Your part is the handle at the end of a pump's steel lever. The lever ends in an M10 thread, 20 mm long, behind which the rod is 9 mm thick; take the start of the thread as datum.

An operator pulls across the rod with about 100 N at each stroke, and sometimes with 200 N against the stop. Hands are oily, and the pull tends to slide them outwards along the rod. The handle should end no more than 55 mm beyond the datum, so that it stays below the filler cap's top. It must have no sharp edges, and oil and coolant will reach it daily. 10,000 a year are needed.

Oily hands slide outwards, so the grip widens that way: from 15 mm at the rod to 19.5 mm halfway, then over a small step to 21.5 mm at the free end. The ends are rounded by 1 mm. Two more edges lie within the hand's reach: the step's outer edge, which stands almost 0.6 mm proud under the fingers, and the rim of the 12 mm mouth. Left sharp, they would break the brief's rule, so both are rounded by 0.3 mm.

It is compression-moulded in phenolic, a hard plastic that takes a moulded thread. The outside grows steadily towards the parting at the wide end, so it has draft and no undercut. The core that forms the thread unscrews.

The M10 thread is 20 mm long, as long as the rod's, so the steel carries the bending through most of the narrow part. Beyond the thread the core runs on, tapered, to 45 mm from the mouth, which avoids a thick lump in the wide end. The length is 49 mm, ending 48 mm beyond the datum. That takes two or three fingers rather than a whole hand.

The model, in FreeCAD:

```python
"""Grip. Z = 0 is its mouth, 1 mm behind the start of the rod's thread; Z points to the free end."""

import math

import FreeCAD as App
import Part
from FreeCAD import Vector

ROD_THREAD = 20
GRIP_L, GRIP_CONE, GRIP_TIP_D, GRIP_WAIST_D, GRIP_D = 49, 24, 15, 19.5, 21.5
GRIP_MOUTH_D, GRIP_MOUTH = 12, 1
GRIP_THREAD = 10
GRIP_CORE = 44
GRIP_EDGE_R = 0.3  # on the step and the mouth's rim, which the hand can reach


def slope(angle):
    return math.tan(math.radians(angle))


def turned(*outline):
    """A solid of revolution about Z from (radius, z) corners."""
    points = [Vector(r, 0, z) for r, z in outline]
    profile = Part.Face(Part.makePolygon(points + points[:1]))
    return profile.revolve(Vector(0, 0, 0), Vector(0, 0, 1), 360)


step = GRIP_D / 2 - (GRIP_L - GRIP_CONE) * slope(1)
grip = turned((0, 0), (GRIP_TIP_D / 2, 0), (GRIP_WAIST_D / 2, GRIP_CONE), (step, GRIP_CONE + 0.3), (GRIP_D / 2, GRIP_L), (0, GRIP_L))
ends = [e for e in grip.Edges if e.CenterOfMass.z < 0.01 or e.CenterOfMass.z > GRIP_L - 0.01]
grip = grip.makeFillet(1, ends)
grip = grip.cut(Part.makeCone(GRIP_MOUTH_D / 2, GRIP_MOUTH_D / 2 - 0.2, GRIP_MOUTH))
# The rim is the smaller of the two circles on the mouth's end face
rim = min([e for e in grip.Edges if e.CenterOfMass.z < 0.01], key=lambda e: e.Length)
step_edges = [e for e in grip.Edges if abs(e.CenterOfMass.z - (GRIP_CONE + 0.3)) < 0.01]
grip = grip.makeFillet(GRIP_EDGE_R, step_edges + [rim])
bore = turned((0, 0), (GRIP_THREAD / 2, 0), (GRIP_THREAD / 2, ROD_THREAD), (3.8, ROD_THREAD), (3.3, GRIP_CORE), (0, GRIP_CORE))
grip = grip.cut(bore.translated(Vector(0, 0, GRIP_MOUTH)))

result = grip
Part.show(result)
```
